- Outlet tube of a jet and fog nozzle, 1100 L/min at 1.2 MPa.
- Datum: shoulder of the supply elbow, x = 0, forward positive.
- Elbow: 50 mm bore; G2 thread, 59.6 mm, x 4 to 18; smooth nose 55.9 mm across to x 30. A slot in the thread, 5.1 mm wide from x 6 to 14.5, allows one turn of adjustment to set the body upright.
- Inside sits a stem carrier 53 mm across and 28 mm long, pulled forward by the water.
- A 60 mm baffle has its rim at x 138.5; the passage around it must be a 45° cone, ending 63 mm across at x 137.
- Outside slides a sleeve of 66 mm bore, with 20 mm of travel. Its 6 mm guide pin moves from x 99 to 119, with its tip 30.5 mm from the axis. Pin and elbow slot are both on the left, seen along the jet. The slide needs an O-ring.
- Axial pull: up to 3 kN.
- Wet, gritty and outdoors; 1,000 a year.

Sliding wear outside and fast water at the lip call for stainless steel. The body is turned from heavy tube, whose 50 mm bore stays as drawn.

An O-ring seals on the elbow's smooth nose, not on the thread. The body can therefore be screwed to the shoulder and back by less than a turn, until an M5 set screw enters the elbow's slot. The 53 mm seat ends in a shoulder at x 59, against which the water pulls the stem carrier.

The outside is 65.9 mm, giving the sleeve 0.1 mm of play. A groove near the mouth holds its O-ring. A slot 6.1 mm wide keeps the sleeve upright and captive; it has 1 mm to spare at each end, and one thread pitch more at the rear because the body may stand that much forward. Its floor leaves 5 mm of wall. The thinnest wall that carries the pull is 2.45 mm, at the thread relief, where 3 kN gives only about 6 MPa.

The part in build123d (millimetres):

```python
"""Nozzle body. z runs forward along the jet, and the elbow's shoulder, x = 0 in the brief, is at z = 78; y is up, and +x the left side."""

import math
from build123d import *

STROKE, OVERRUN = 20, 1  # the sleeve's travel from fog to straight jet, and the guide pin's room beyond it at each end
BORE = 50  # 2 inch waterway
SEAL_GROOVE_D = 60.8
SEAL_GROOVE_W = 4
ELBOW_SHOULDER = 78
ELBOW_END = 108
ELBOW_NOSE_D = 56
NOZZLE_THREAD_D = 59.6
NOZZLE_PITCH = 2.309
BODY_D, BODY_X0, BODY_X1, BODY_LIP_D = 66, ELBOW_SHOULDER, 215, 63
SLIDE_PLAY = 0.1
LOCK_X = 87
LOCK_D = 5
BODY_RELIEF_D, BODY_RELIEF_X, BODY_GROOVE_X = 61, (94, 98), 100  # the groove takes a 55 x 3 O-ring, which seals on the elbow's nose
SPIDER_X = ELBOW_END + 1
SPIDER_D = 53
SPIDER_L = 28
SLEEVE_RING_ROOT = 60.7
SLEEVE_RING_X = 202.5
SLEEVE_RING_W = 4
MOUTH_ANGLE = 45
MOUTH_SLOPE = math.tan(math.radians(MOUTH_ANGLE))
BODY_CONE_X = BODY_X1 - (BODY_LIP_D - BORE) / 2 / MOUTH_SLOPE
GUIDE_X = 177
GUIDE_D = 6
GUIDE_FLOOR = 30
LOW = (Align.CENTER, Align.CENTER, Align.MIN)
HIGH = (Align.CENTER, Align.CENTER, Align.MAX)


def outline(points, plane=Plane.XZ):
    """A flat face through the corners; on Plane.XZ they are radius and height of a turned piece."""
    return Face(Wire.make_polygon([plane.from_local_coords(p) for p in points]))


def facing(origin, normal):
    return Plane(origin=origin, z_dir=normal)


def drilled(plane, d, depth):
    """Cuts a hole from the plane, against its normal."""
    with Locations(plane):
        Cylinder(d / 2, depth, align=HIGH, mode=Mode.SUBTRACT)


def groove_cut(inner_d, z, width):
    revolve(outline([(inner_d / 2, z), (inner_d, z), (inner_d, z + width), (inner_d / 2, z + width)]), mode=Mode.SUBTRACT)


def groove_in(outer_d, z, width):
    with Locations((0, 0, z)):
        Cylinder(outer_d / 2, width, align=LOW, mode=Mode.SUBTRACT)


SPIDER_END = SPIDER_X + SPIDER_L
BODY_R = (BODY_D - SLIDE_PLAY) / 2
BODY_OUTSIDE = [(BODY_R - 0.5, BODY_X0), (BODY_R, BODY_X0 + 0.5), (BODY_R, BODY_X1 - 1.5), (BODY_R - 0.7, BODY_X1)]
BODY_THREAD = [(NOZZLE_THREAD_D / 2, BODY_X0), (NOZZLE_THREAD_D / 2, BODY_RELIEF_X[1])]
BODY_SOCKET = [(ELBOW_NOSE_D / 2 + 0.5, BODY_RELIEF_X[1]), (ELBOW_NOSE_D / 2, BODY_RELIEF_X[1] + 1), (ELBOW_NOSE_D / 2, SPIDER_X), (SPIDER_D / 2 + 0.3, SPIDER_X),
               (SPIDER_D / 2, SPIDER_X + 1), (SPIDER_D / 2, SPIDER_END), (BORE / 2, SPIDER_END)]
BODY_MOUTH = [(BORE / 2, BODY_CONE_X), (BODY_LIP_D / 2, BODY_X1)]
GUIDE_SLOT_W, GUIDE_SLOT_X = GUIDE_D + 0.1, (GUIDE_X - OVERRUN - NOZZLE_PITCH, GUIDE_X + STROKE + OVERRUN)

with BuildPart() as body:
    revolve(outline(BODY_THREAD + BODY_SOCKET + BODY_MOUTH + BODY_OUTSIDE[::-1]))
    groove_in(BODY_RELIEF_D, BODY_RELIEF_X[0], BODY_RELIEF_X[1] - BODY_RELIEF_X[0])
    groove_in(SEAL_GROOVE_D, BODY_GROOVE_X, SEAL_GROOVE_W)
    groove_cut(SLEEVE_RING_ROOT, SLEEVE_RING_X, SLEEVE_RING_W)
    with BuildSketch(Plane((GUIDE_FLOOR, 0, sum(GUIDE_SLOT_X) / 2), (0, 0, 1), (1, 0, 0))):  # keeps the sleeve upright and captive
        SlotCenterToCenter(GUIDE_SLOT_X[1] - GUIDE_SLOT_X[0], GUIDE_SLOT_W)
    extrude(amount=BODY_R, mode=Mode.SUBTRACT)
    drilled(facing((BODY_D / 2, 0, LOCK_X), (1, 0, 0)), LOCK_D, BODY_R / 2)

result = body.part
```
